A camera pod tilts 90° down between two cheeks. Please design its front half, split from the back on the vertical plane through the tilt axis. From the axis and the pod's middle, in mm: the cheeks' inner faces lie at x ±20.2, with 5.2 bores. A gear wheel at x 21.5 to 23.9 grips a 5 mm shaft with two flats 3.6 apart, and passes 27 N mm. The left shaft must let a 1.1 lead through. The back half brings 1.4 screws at (±7.3, −4.8). The camera, 8 square and 5.5 deep, looks out at (0, −6.5). Lens discs of 6.94, with 7.64 flanges behind, show there and at (±7, 4.6). A 1.2 thick frame is glued in front, with 1.2 pegs at (0, 0) and (0, 6.5). The floor is 17.5 below the axis; the framed pod must swing clear. Yearly: 200,000.

Split on the axis, this half draws straight forward and back, so it is an ABS moulding from a two-plate tool, with 1.2 mm side walls.

Its face lies 7.6 mm ahead of the axis. With the frame on, the lowest corner swings on 16.5 mm and clears the floor by 1 mm.

Half hubs, 15 mm across, step down to 5 mm trunnions. A 7.4 mm collar leaves 0.16 mm to each cheek. The left trunnion has half of a 3 mm bore for the lead. The wheel's seat with its two flats is moulded whole on this half, so the drive torque doesn't try to open the split.

Recesses run from the face back to a 1.1 mm wall with three 7.1 mm openings. The discs go in from behind and rest on their flanges. Two ribs, 8.2 mm apart, hold the camera, and two bosses take the screws.

The model, in build123d:

```python
"""Pod front."""

import math
from build123d import *

WALL = 1.2                      # shells
PIN_DRAFT = 0.6                 # screw bosses and their core holes
SMALL_SCREW = dict(pilot=1.1, boss=3.1, hole=1.6, sink=2.9, tube=4.8, deep=3.9)     # 1.4 mm thread-forming screw
CAMERA_BASE = 8
POD_FACE, FRAME_DEEP, POD_CEILING, POD_BACK = 8.8, 1.2, 4.3, 12.5     # the chin swings on 16.5, and so stays 1 over the floor
FACE = [(10.5, -14, 2), (11.2, -3.2, 3), (13.7, 6.2, 1.4), (10.8, 9.4, 1.4)]
RIDGE = [(10.7, -14.15, 2), (11.5, -3.2, 3), (14.3, 8.8, 1.6), (10.3, 13.9, 1.6)]
RIDGE_AT = 3.6
GIRTH = [(10.9, -14.35, 2), (11.7, -3.2, 3), (14.5, 8.9, 1.6), (10.4, 14.1, 1.6)]
HAUNCH = [(10.6, -12.6, 2), (11.3, -3.2, 3), (13.6, 7.6, 1.6), (10, 12.4, 1.6)]
RUMP = [(9, -7, 2), (9.5, -2.2, 3), (10.8, 3.6, 1.6), (8.4, 6.6, 1.6)]
LENS_D, LENSES = 7, [(0, -6.5), (-7, 4.6), (7, 4.6)]
LENS_FLOOR = 5.4
UPPER_WINDOW = [(1, 1.1, 0.3), (10.5, -1.9, 0.3), (12.6, 6, 0.4), (10.35, 8.4, 0.4), (1, 8.4, 0.3)]
UPPER_FUNNEL = [(3.2, 2, 0.3), (9.4, 0.2, 0.3), (11.2, 5.8, 0.4), (9.6, 8.3, 0.4), (3.2, 8.3, 0.3)]
LOWER_WINDOW = [(-9.55, -13, 1), (9.55, -13, 1), (10.1, -3.95, 0.3), (0, -0.9, 0.3), (-10.1, -3.95, 0.3)]
LOWER_FUNNEL = [(-7.4, -11.2, 1), (7.4, -11.2, 1), (7.8, -4.8, 0.3), (0, -2.4, 0.3), (-7.8, -4.8, 0.3)]
FRAME_PEGS, POD_SCREW, POD_BOSS, HUB_ROOM = [(0, 0), (0, 6.5)], (7.3, -4.8), 2, 11.7
HUB_D, HUB_END, HUB_GROOVE, COLLAR_D = 15, 19.3, 17, 7.4
TRUNNION_D, TRUNNION_BORE, TRUNNION_FLATS, TRUNNION_END = 5, 3, 3.6, 23.5
CHEEK_IN = 20.2
GEAR_AT = 21.5
GEAR_WIDE = 2.4


def tan(degrees):
    return math.tan(math.radians(degrees))


def pin(at, z0, z1, d, draft=0.0, plane=Plane.XY):
    """A round boss or core pin, d across at z0; it narrows toward z1 by the draft."""
    base = Plane(plane.from_local_coords((*at[:2], z0)), x_dir=plane.x_dir, z_dir=plane.z_dir * math.copysign(1, z1 - z0))
    high = abs(z1 - z0)
    return Solid.make_cone(d / 2, d / 2 - high * tan(draft), high, base) if draft else Solid.make_cylinder(d / 2, high, base)


def oblong(x0, x1, y0, y1, r=0.0):
    return [(x0, y0, r), (x1, y0, r), (x1, y1, r), (x0, y1, r)]


def centred(x, y, wide, long, r=0.0):
    return oblong(x - wide / 2, x + wide / 2, y - long / 2, y + long / 2, r)


def both(half):
    """A whole outline from the corners of its right half, listed upward."""
    return [*half, *((-x, *rest) for x, *rest in reversed(half))]


def flipped(corners, side):
    return corners if side > 0 else [(-x, *rest) for x, *rest in reversed(corners)]


def outline(corners, z=0.0, inset=0.0, plane=Plane.XY):
    """A closed wire through anticlockwise corners (x, y, radius), moved inward by inset."""
    place = lambda p: plane.from_local_coords((p.X, p.Y, z))
    spots, turns = [Vector(*c[:2]) for c in corners], []
    for k, corner in enumerate(corners):
        a, b = (spots[k] - spots[k - 1]).normalized(), (spots[(k + 1) % len(spots)] - spots[k]).normalized()
        bend, inward = math.atan2(a.cross(b).Z, a.dot(b)), Vector(-a.Y - b.Y, a.X + b.X).normalized()
        tip, hand = spots[k] + inward * (inset / math.cos(bend / 2)), math.copysign(1, bend)
        r = max(corner[2] - hand * inset, 0.15) if len(corner) > 2 and corner[2] else 0
        back = r * abs(math.tan(bend / 2))
        turns.append((tip - a * back, tip + inward * (hand * r * (1 / math.cos(bend / 2) - 1)), tip + b * back, r))
    edges = []
    for (start, middle, end, r), following in zip(turns, turns[1:] + turns[:1]):
        if r:
            edges.append(Edge.make_three_point_arc(place(start), place(middle), place(end)))
        if (following[0] - end).length > 1e-6:
            edges.append(Edge.make_line(place(end), place(following[0])))
    return Wire(edges)


def stack(*levels, plane=Plane.XY):
    """A ruled solid through outlines, each given as (corners, height, inset)."""
    return Solid.make_loft([outline(*level, plane=plane) for level in levels], ruled=True)


def prism(corners, z0, z1, draft=0.0, inset=0.0, plane=Plane.XY):
    """An outline at z0, drawn out to z1; it narrows by the draft."""
    if not draft:
        return Solid.extrude(Face(outline(corners, z0, inset, plane)), plane.z_dir * (z1 - z0))
    return stack((corners, z0, inset), (corners, z1, inset + abs(z1 - z0) * tan(draft)), plane=plane)


def block(x0, x1, y0, y1, z0, z1):
    return prism(oblong(min(x0, x1), max(x0, x1), y0, y1), z0, z1)


def turned(profile, plane=Plane.XY):
    """A solid of revolution through (radius, height) points, about the plane's normal."""
    wire = Wire.make_polygon([plane.from_local_coords((r, 0, z)) for r, z in profile])
    return Solid.revolve(Face(wire), 360, Axis(plane.origin, plane.z_dir))


SIDES = (-1, 1)


def pilot(at, face, size, floor=None, plane=Plane.XY):
    """The core hole for a thread-forming screw, upward from a boss's face; with a floor, it tapers on to the wall so that the skin doesn't sink."""
    if floor:
        return pin(at, face - 0.2, floor, size["pilot"] + 0.05, PIN_DRAFT, plane)
    return pin(at, face - 0.2, face + size["deep"], size["pilot"], 0, plane)


def pod_body(way, wall=0.0, past=0.0):
    """The front (way = 1) or back of the pod, from its seam; with wall, the room in it."""
    if way > 0:
        levels = [(GIRTH, -past, wall), (RIDGE, RIDGE_AT - wall / 2, wall), (RIDGE, POD_CEILING + WALL - wall, wall + 0.6 + wall / 2) if wall else (FACE, POD_FACE - FRAME_DEEP, 0)]
    else:
        levels = [(GIRTH, past, wall), (HAUNCH, wall / 4 - 6, wall), (RUMP, wall - POD_BACK, wall * 0.6)]
    return stack(*((both(half), at, inset) for half, at, inset in levels), plane=Plane.XZ)


def pod_hubs(wall=0.0):
    """The two stepped hubs with their trunnions; with wall, the room in them and the bore for the camera's lead."""
    r, axis = HUB_D / 2 - wall, Plane((0, 0, 0), x_dir=(0, 0, 1), z_dir=(1, 0, 0))
    if wall:
        end, bore = HUB_END - wall, TRUNNION_BORE / 2 + (WALL - wall) * 0.8
        room = turned([(0, -TRUNNION_END - 1), (bore, -TRUNNION_END - 1), (bore, -end - 0.1), (r, 0.1 - end), (r, end - 0.1), (0, end + 0.1)], axis)
        return room - block(WALL - wall - HUB_ROOM, HUB_ROOM + wall - WALL, -HUB_D, wall - WALL + 0.3 - POD_CEILING, -HUB_D, HUB_D)
    half = [(r, HUB_GROOVE - 0.4), (r - 0.35, HUB_GROOVE), (r, HUB_GROOVE + 0.4), (r, HUB_END - 0.4), (r - 0.3, HUB_END - 0.1), (COLLAR_D / 2, HUB_END), (COLLAR_D / 2, CHEEK_IN - 0.16), (TRUNNION_D / 2, CHEEK_IN - 0.12)]
    end = GEAR_AT + GEAR_WIDE
    return turned([(0, -TRUNNION_END), (TRUNNION_D / 2 - 0.2, 0.05 - TRUNNION_END), (TRUNNION_D / 2, 0.3 - TRUNNION_END), *((a, -b) for a, b in reversed(half)), *half, (TRUNNION_D / 2, end - 0.3), (TRUNNION_D / 2 - 0.3, end), (0, end + 0.05)], axis)


def pod_half(way):
    """What both halves share: shell and half hubs. The gear's seat, with its two flats, is all of a piece with the front."""
    flat, end = TRUNNION_FLATS / 2, GEAR_AT + GEAR_WIDE
    seat = [(GEAR_AT, -flat), (end - 0.3, -flat), (end + 0.1, 0.4 - flat), (end + 0.1, flat - 0.4), (end - 0.3, flat), (GEAR_AT, flat)]
    with BuildPart() as half:
        add([pod_body(way), pod_hubs() & block(-30, GEAR_AT - (0 if way > 0 else 0.1), *sorted((0, -way * 20)), -20, 20)])
        add([pod_body(way, WALL, 1), pod_hubs(WALL)], mode=Mode.SUBTRACT)
        if way > 0:
            add(pod_hubs() & prism(seat, -5, 5))
    return half.part


face, screws = POD_FACE - FRAME_DEEP, [(side * POD_SCREW[0], POD_SCREW[1]) for side in SIDES]
funnels = [(LOWER_WINDOW, LOWER_FUNNEL), *((flipped(UPPER_WINDOW, side), flipped(UPPER_FUNNEL, side)) for side in SIDES)]
with BuildPart() as front:
    add(pod_half(1))
    add([stack((window, face, 0), (funnel, LENS_FLOOR, 0), plane=Plane.XZ) for window, funnel in funnels], mode=Mode.SUBTRACT)
    # Screw bosses and the ribs that hold the camera
    add([*(pin(at, -POD_BOSS, POD_CEILING + 0.3, SMALL_SCREW["boss"], -PIN_DRAFT, Plane.XZ) for at in screws),
         *(prism(centred(0, LENSES[0][1] + way * (CAMERA_BASE / 2 + 0.63), 4, 1.05), POD_CEILING - 6, POD_CEILING + 0.3, -0.5, plane=Plane.XZ) for way in SIDES)])
    add([*(pilot(at, -POD_BOSS, SMALL_SCREW, POD_CEILING - 0.3, Plane.XZ) for at in screws), *(pin(at, face - 1.3, face + 1, 1.3, 0, Plane.XZ) for at in FRAME_PEGS),
         *(pin(at, POD_CEILING - 0.01, face + 1, LENS_D + 0.1, 0, Plane.XZ) for at in LENSES)], mode=Mode.SUBTRACT)

result = front.part
```
